- Holds two inductive safety switches under the cams that mark the ends of a machine's travel.
- Datum: the outer face of a steel post, 90 mm wide with 3 mm walls, to which the shelf is fixed for good.
- Each switch is 18 mm across, 30 mm long and 10 mm high. Their middles lie 12 and 38 mm out from the post, and each is held by two M3 screws 18 mm apart, from above.
- The cams turn 2 mm above the switches, so the top must be flat and stay where it is set.
- Leads leave sideways and drop past the shelf.
- Somebody may knock it: allow 200 N at its end.
- One a year.

With a sensing gap of only 2 mm, the shelf must not bend or work loose. It is therefore a plain block of 8 mm S235, which can be welded to the steel post, cut by laser and then drilled.

It reaches out 50 mm. The outer switch ends at 38 + 9 = 47 mm, so it is fully supported. The inner one begins at 12 − 9 = 3 mm, where a fillet on top of the shelf would lift it. The shelf is therefore welded along its underside and its two sides only, with a throat of 3 mm. At 40 mm wide it carries the 30 mm length of the switches with 5 mm to spare at each end.

A 200 N knock at the end gives 10 N m. On a section of 40 × 8 mm that is 10 000/427 = 23 MPa. The weld on three edges has a second moment of about 805 mm⁴ and its top ends lie 6.9 mm from its middle, so it bears 10 000 × 6.9/805 = 86 MPa, which S235 takes easily.

The same thickness gives the four M3 threads 8 mm of depth, so no nuts are needed underneath. The two outer corners are rounded to 3 mm.

CAD program (build123d, mm):

```python
"""Switch shelf. Its end at x = 0 is welded to the post's outer face; its top is z = 0, 12 under the cams."""

import math
from collections import namedtuple
from build123d import *

PITCH = {3: 0.5, 4: 0.7, 5: 0.8, 6: 1, 8: 1.25, 10: 1.5, 12: 1.75, 16: 2}
TUBE = 90
FOOT_X = 1310
LIMIT_X = (1367, 1393)
SHELF = (50, 40, 8)
SWITCH_HOLES = 18
Bore = namedtuple("Bore", "at along d depth kind blind sink pitch", defaults=("plain", False, 0, 0))  # kind: plain, tap or ream
DOWN = (0, 0, -1)


def tan(a):
    return math.tan(math.radians(a))


def facing(at, z, x=None):
    return Location(Plane(at, x_dir=x, z_dir=z))


def core_size(hole):
    """The drill for a tapped hole."""
    return round(hole.d - (hole.pitch or PITCH[hole.d]) + 0.001, 1)


def core_depth(hole):
    """How far the full diameter of a blind tapped hole's drill goes."""
    return hole.depth + 3 * PITCH[hole.d]


def drill(holes):
    """Cuts the holes into the part being built; a blind one ends in the drill's point."""
    for hole in holes:
        rim = [(0, 0), (hole.sink / 2, 0), (hole.d / 2, (hole.sink - hole.d) / 2)] if hole.sink else [(0, 0), (hole.d / 2, 0)]
        rim.append((hole.d / 2, hole.depth))
        if hole.blind and hole.kind == "tap":
            rim += [(core_size(hole) / 2, hole.depth), (core_size(hole) / 2, core_depth(hole))]
        elif hole.blind and hole.kind == "ream":
            rim += [(hole.d / 2 - 0.1, hole.depth), (hole.d / 2 - 0.1, hole.depth + 1)]
        rim.append((0, rim[-1][1] + hole.blind * rim[-1][0] / tan(59)))
        add(facing(hole.at, hole.along) * Solid.revolve(half_section(rim), 360, Axis.Z), mode=Mode.SUBTRACT)


def half_section(points):
    """The face that a turned piece is revolved from: (radius, z) points."""
    return Face(Wire.make_polygon([(r, 0, z) for r, z in points]))


SHELF_HOLES = [Bore((x - FOOT_X - TUBE / 2, s * SWITCH_HOLES / 2, 0), DOWN, 3, SHELF[2], "tap") for x in LIMIT_X for s in (1, -1)]

with BuildPart() as shelf:
    with BuildSketch() as outline:
        Rectangle(*SHELF[:2], align=(Align.MIN, Align.CENTER))
        fillet(outline.vertices().group_by(Axis.X)[-1], 3)
    extrude(amount=-SHELF[2])
    drill(SHELF_HOLES)

result = shelf.part
```
